It carries a syringe's plunger up and down, through a slot in the panel. x is from the centre line, y back from the panel's front, z from the plunger screw's axis.

- Plunger eye: 7 mm, upright, at y -18. Its screw runs back along y: 4.48 mm fitted shank to y -6.1, M3 to y 0.4.
- Panel slot 12 wide, its rear edge chamfered 1 mm for the arm's root, panel back y 3. Behind it a window 21 wide, to y 11. Circuit board at x 25; the carriage passes its encoder, which reaches in to x 16 from y 26 back.
- Motor behind the carriage at the stroke's lower end: its front is at y 32 when nearest.
- Ball nut at y 15.5: body 15.98 mm, z -11.5 to 6.5; its spanner flats, below z -8, stay free. M14 x 1 nose to z 14.
- Guide shafts: 8 mm, x ±15, y 18.5, in bronze bushes 11 x 12.
- Upper stop at z 46.7 when the stroke ends; touch after 0.2.
- Code strip and flag: face at y 29.7, left edge x 6, M2.5 at x 10.5, z 35.5 and 43.
- Thrust 283 N, peak 600 N. The screw needs greasing.
- 800 a year.

The thrust acts 33.5 mm ahead of the ball screw, so bending and tilting decide the shape. It is milled from one block of 6061-T6, arm included, which leaves no joint to work loose.

The arm is 10.5 x 7.5 mm with a 3 mm root radius. Where that radius starts, 600 N × 18.7 mm over about 94 mm³ gives a nominal 119 MPa, under half the alloy's yield strength. Its end is hollowed to cradle the eye, then reamed 4.5 mm for the fitted shank, so the M3 thread beyond only pulls.

The body is 53.5 mm tall. With a bush at each end of both bores, their centres are 41.5 mm apart, and 283 N loads each with 114 N. Nut seat and bush bores are cut in one set-up.

A 19 mm nose fits the window, and 44 mm wings hold the bushes behind it. A fence on the rear pad aligns strip and flag. An M3 set screw locks the nut, and a narrow front window admits grease.

The model, in build123d:

```python
"""Carriage. The arm is of one piece with it and cradles the plunger's eye.

The solid's z = 0 is its underside, 7 mm below the plunger screw's axis. CARRIAGE_Z, ARM_Z, NUT_SET_Z
and the heights of the grease window and flag screws count from the panel's lower edge.
"""

from build123d import *

LEAD = 0.3  # lead-in chamfer of bores and spigots
PITCH = {2: 0.4, 2.5: 0.45, 3: 0.5, 4: 0.7}
SYRINGE_Y = -18
SCREW_Y = 15.5
NUT_D = 16
NUT_L = 18
NUT_THREAD = 14
NUT_NOSE = 7.5
NUT_OUT = 4.5
SHAFTS = [(s * 15, 18.5) for s in (-1, 1)]
BUSH_D = 11
CARRIAGE_Z, CARRIAGE_H = 80.5, 53.5
CARRIAGE_FRONT, CARRIAGE_NOSE_W = 3.7, 19
WING_W, WING_FRONT, WING_BACK, WING_R = 44, 11.6, 25.5, 6
PAD_LEFT, PAD_RIGHT, PAD_BACK, FENCE_BACK = -4.5, 15, 29.7, 31.2  # the home flag lies on the pad, along the fence
ARM_W, ARM_T, ARM_Z, ARM_EDGE_R, ARM_ROOT_R = 10.5, 7.5, 87.5, 1, 3
ARM_BORE_L, ARM_TAP = 10.5, 6  # from the cradle: the plunger screw's reamed seat, then its thread
GREASE_X, GREASE_W, GREASE_LOW, GREASE_HIGH = 4, 4.6, 104, 127
GREASE_R = 1.6  # the least that a mill reaches beside the arm
GREASE_STEP_LOW, GREASE_STEP = 99.7, 1.8  # the window's shallow lower end
NUT_SET_Z = 88
FLAG_SCREWS = [(10.5, 123), (10.5, 130.5)]
STRIP_LEFT = 6
FLAG_TAP = 4.2
ROD_EYE_D = 7
ROD_CROSS_D = 4.5
DOWN = (Align.CENTER, Align.CENTER, Align.MAX)


def at_height(points, z):
    return [(x, y, z) for x, y in points]


def span(x0, x1, y0, y1):
    """Corners of a rectangle."""
    return [(x0, y0), (x1, y0), (x1, y1), (x0, y1)]


def block(x0, x1, y0, y1, z0, z1, mode=Mode.ADD):
    with Locations((x0, y0, z0)):
        Box(x1 - x0, y1 - y0, z1 - z0, align=Align.MIN, mode=mode)


def drill(points, out, d, depth, lead=0.0, point=False):
    """Holes from points on a face whose normal is out; flat bottomed unless they end in the drill's point."""
    with Locations(*[Plane(p, z_dir=out) for p in points]):
        Cylinder(d / 2, depth, align=DOWN, mode=Mode.SUBTRACT)
        if lead:
            Cone(d / 2, d / 2 + lead, lead, align=DOWN, mode=Mode.SUBTRACT)
        if point:
            with Locations((0, 0, -depth)):
                Cone(0, d / 2, 0.3 * d, align=DOWN, mode=Mode.SUBTRACT)


def core_depth(m, depth):
    return depth + 2 * PITCH[m]


def tap(points, out, m, depth, through=False):
    drill(points, out, m, depth)
    if not through:
        drill(points, out, m - PITCH[m], core_depth(m, depth), point=True)


def rounded(corners):
    """A face from (x, y) or (x, y, radius) corners."""
    with BuildSketch() as outline:
        Polygon(*[c[:2] for c in corners], align=None)
        for x, y, r in (c for c in corners if len(c) == 3):
            fillet(outline.vertices().sort_by_distance((x, y, 0))[0], r)
    return outline.sketch


def raise_outline(corners, z0, z1, mode=Mode.ADD):
    extrude(Pos(0, 0, z0) * rounded(corners), z1 - z0, dir=(0, 0, 1), mode=mode)


def grease_window(low):
    return [(*c, GREASE_R) for c in span(GREASE_X - GREASE_W / 2, GREASE_X + GREASE_W / 2, low - CARRIAGE_Z, GREASE_HIGH - CARRIAGE_Z)]


arm = ARM_Z - CARRIAGE_Z
with BuildPart() as part:
    block(-CARRIAGE_NOSE_W / 2, CARRIAGE_NOSE_W / 2, CARRIAGE_FRONT, WING_FRONT, 0, CARRIAGE_H)
    raise_outline([(*c, WING_R) for c in span(-WING_W / 2, WING_W / 2, WING_FRONT, WING_BACK)], 0, CARRIAGE_H)
    block(PAD_LEFT, PAD_RIGHT, WING_BACK, PAD_BACK, 0, CARRIAGE_H)
    block(PAD_LEFT, STRIP_LEFT, PAD_BACK, FENCE_BACK, 0, CARRIAGE_H)
    with BuildSketch(Plane.XZ.offset(-CARRIAGE_FRONT)):
        with Locations((0, arm)):
            RectangleRounded(ARM_W, ARM_T, ARM_EDGE_R)
    extrude(amount=CARRIAGE_FRONT - SYRINGE_Y)
    fillet(part.faces().filter_by(Plane.XZ).sort_by(Axis.Y)[1].inner_wires()[0].edges(), ARM_ROOT_R)
    up, down = (0, 0, 1), (0, 0, -1)
    drill([(0, SYRINGE_Y, 0)], down, ROD_EYE_D, CARRIAGE_H)
    drill([(0, SYRINGE_Y, arm)], (0, -1, 0), ROD_CROSS_D, ROD_EYE_D / 2 + ARM_BORE_L)
    tap([(0, SYRINGE_Y + ROD_EYE_D / 2 + ARM_BORE_L, arm)], (0, -1, 0), 3, ARM_TAP)
    drill([(0, SCREW_Y, 0)], down, NUT_D, NUT_L - NUT_OUT, LEAD)
    drill([(0, SCREW_Y, 0)], down, NUT_THREAD, NUT_L - NUT_OUT + NUT_NOSE + 1.5)
    drill([(0, SCREW_Y, 0)], down, NUT_THREAD - 1, CARRIAGE_H)
    drill(at_height(SHAFTS, 0), down, BUSH_D, CARRIAGE_H, LEAD)
    drill(at_height(SHAFTS, CARRIAGE_H), up, BUSH_D, 1, LEAD)
    for low, floor in ((GREASE_LOW, SCREW_Y), (GREASE_STEP_LOW, CARRIAGE_FRONT + GREASE_STEP)):  # window for greasing the screw
        extrude(Plane.XZ * rounded(grease_window(low)), floor, dir=(0, 1, 0), mode=Mode.SUBTRACT)
    tap([(0, FENCE_BACK, NUT_SET_Z - CARRIAGE_Z)], (0, 1, 0), 3, FENCE_BACK - SCREW_Y, through=True)
    tap([(x, PAD_BACK, z - CARRIAGE_Z) for x, z in FLAG_SCREWS], (0, 1, 0), 2.5, FLAG_TAP)

result = part.part
```
